A robot gripper lifts empty pallets between a sliding hook and a fixed jaw. This part is one of the jaw's two uprights and holds a steel toe at its lower end.

Datum: mid-height of the frame's rail, which is 60 mm high; x 0 at the jaw's upright line, positive toward the hook.
- The part lies flat against the rail's inner side. The rail has 9 mm holes at x 0, 15 mm down, and x 94, 15 mm up, and 10 mm dowel holes at x 0, 15 mm up, and x 94, 15 mm down.
- Toe: two M8, at x 0, 360 and 390 mm down.
- The pallet's edge stands at x 20 and must find nothing in its way from 340 mm down.
- The hook pulls the pallet against the toe with 630 N, as low as 460 mm down, and one upright may take it all.
- Low mass; 600 a year.

The pull bends the joint by 630 N × 0.46 m = 290 N m. Screws alone would let it creep round, so two dowels take it. They are 99 mm apart and see 3 kN each. This is why the part has a wide head, 134 mm along the rail, and only then narrows to a stem.

The stem is 40 mm wide, centred on the toe's screws, so its face is flush with the pallet's edge. Just below the head it sees 243 N m, or 46 MPa in a 40 × 20 mm section. Aluminium takes that easily, and a radius of 16 softens the corner.

The outline is flat, so it is laser cut from 20 mm plate. That thickness gives the M8 threads and the dowels enough length. Dowel holes are reamed in the same jig as the rail's, and the long edges are chamfered for hands.

The part in CadQuery (millimetres):

```python
"""Hook post. The brief's datum lies at x -156, y -200; here x runs away from the hook, y upward and z through the thickness."""

import cadquery as cq

PLATE_BREAK = 0.5  # chamfer on the cut edges that a hand meets, on thin plates; narrower holes have none

RAIL_TOP = -170
RAIL_H = 60
RAIL_Z = RAIL_TOP - RAIL_H / 2
POST_X = -156
POST_END = -608
PAIR = (-15, 15)
POST_W = 40
POST_T = 20
POST_HEAD = -250
JAW_SCREWS = [(POST_X, RAIL_Z + PAIR[0]), (POST_HEAD, RAIL_Z + PAIR[1])]
JAW_DOWELS = [(POST_X, RAIL_Z + PAIR[1]), (POST_HEAD, RAIL_Z + PAIR[0])]
JAW_SCREW, JAW_DOWEL = 8, 10
TOE_SCREWS = [(POST_X, POST_END + z) for z in (18, 48)]

# corners (x, y, radius)
HOOK_POST = [
    (POST_X + POST_W / 2, RAIL_TOP, 4),
    (POST_HEAD - 20, RAIL_TOP, 4),
    (POST_HEAD - 20, -255, 10),
    (POST_X - POST_W / 2, -275, 16),
    (POST_X - POST_W / 2, POST_END, 3),
    (POST_X + POST_W / 2, POST_END, 3),
]

post = cq.Workplane("XY").polyline([(x, y) for x, y, r in HOOK_POST]).close().extrude(POST_T)
for x, y, r in HOOK_POST:
    post = post.edges("|Z").edges(cq.selectors.NearestToPointSelector((x, y, POST_T / 2))).fillet(r)

post = post.faces("<Z or >Z").edges().chamfer(PLATE_BREAK)

result = (
    post.faces(">Z")
    .workplane(origin=(0, 0, POST_T))
    .pushPoints(JAW_SCREWS + TOE_SCREWS)
    .hole(JAW_SCREW)
    .pushPoints(JAW_DOWELS)
    .hole(JAW_DOWEL)
)
```
